When an underwater thruster runs astern, 59 N tries to pull its rotor out of the motor. This piece stops it: fixed on the lower end of the 4.97 mm shaft, it turns against the face of a fixed plastic bush at up to 6,000 rpm, lubricated by the surrounding water, fresh or salt.

The bush's flange is 11 mm across with a 5.7 mm opening at its face. Measured down from that face, the rotor needs 0.2 mm of end play, the shaft has a groove 4.3 mm in diameter and 2.8 mm wide centred at 3.7 mm, and it ends at 8 mm. Fixed screw heads leave a space 15.5 mm across. The space is open below; from the side, a hand key can reach in only at 3.7 mm. Production is 1,000 a year.

The face that rubs on the bush should be hard, smooth and proof against salt, so the whole collar is 316 stainless, turned from bar. Using its own face saves a loose washer that could be lost in service.

It is 11 mm across, to match the bush's flange. After the edge chamfers the faces share about 60 mm², so 59 N presses them with 1.0 MPa. It also clears the screw heads by over 2 mm all round.

The 5 mm bore slides on the shaft with 0.03 mm of clearance. One M3 thread runs in from the side at half the 7 mm length. With the set screw centred in the groove, the collar's face stands 0.2 mm from the bush, which is the end play wanted. The 3 mm wall takes a 3 mm long set screw, whose outer end stays below the surface, so nothing sticks out as it spins.

The model, in CadQuery:

```python
"""Collar. Takes the thrust astern, with its own face on the lower bush's flange.
z counts up from the collar's lower end, which lies 7.2 mm below the bush's face."""

import cadquery as cq

M3 = 3
BREAK = 0.3
BUSH_BORE = 5
BUSH_FLANGE = 11
SHAFT_D = BUSH_BORE
COLLAR_D = BUSH_FLANGE
COLLAR_L = 7

collar = (
    cq.Workplane("XY")
    .circle(COLLAR_D / 2)
    .circle(SHAFT_D / 2)
    .extrude(COLLAR_L)
    .faces("|Z")
    .edges()
    .chamfer(BREAK)
)
collar = collar.cut(
    cq.Workplane("YZ")
    .center(0, COLLAR_L / 2)
    .circle(M3 / 2)
    .extrude(COLLAR_D)
)

result = collar
```
